- Outer pressure plate of a friction joint in a posable arm. It passes the spring force to a friction washer and keeps the arm's motion away from springs and nut.
- Shaft: 11.95 mm diameter with two flats 8 mm apart.
- Inner side: laminate friction washer, 34 mm outside, 18.3 mm bore.
- Outer side: disc spring of 12.2 mm bore, which bears close to its bore.
- Spring force 1,150 N. At a friction of 0.3 the laminate drags on this part with about 4.5 N m.
- Room along the shaft: 5 mm.
- Indoors, dry. 80 a year.

The force arrives at a radius of about 6.6 mm and leaves at about 13, so the washer bends like a shallow dish. That sets its thickness. Across a diameter the moment is some 575 N × 4.3 mm = 2.5 N m. At 4 mm thick the section left beside the hole gives 2,500 / (21.6 × 4² / 6) = 43 MPa, and the face stays flat on the laminate. At 1 mm it would be sixteen times as much, and S235 would yield.

The outside matches the laminate at 34 mm. The hole copies the shaft with a little play: 12.4 mm round, 8.3 mm between flats. The flats take the drag, so an arm being posed can't unwind the nut.

The outline is flat, with a hole no drill makes, so it is laser-cut from sheet, tumbled to take off the burr that would score the laminate, and blackened.

The part in CadQuery (millimetres):

```python
"""Keyed washer."""

import cadquery as cq

FRICTION_D = 34
SPRING_SEAT_D = 12
AXLE_FLATS = 8
KEYED_T = 4


def keyed_ring(d, shaft, flats, t):
    """A washer for a shaft with two flats."""
    hole = (
        cq.Workplane("XY")
        .circle((shaft + 0.4) / 2)
        .extrude(t)
        .intersect(cq.Workplane("XY").rect(d, flats + 0.3).extrude(t))
    )
    return cq.Workplane("XY").circle(d / 2).extrude(t).cut(hole)


def keyed_washer_blank(t):
    """The outer friction face. The axle's flats hold it, so that the arm can't turn springs or nut"""
    return keyed_ring(FRICTION_D, SPRING_SEAT_D, AXLE_FLATS, t)


result = keyed_washer_blank(KEYED_T)
```
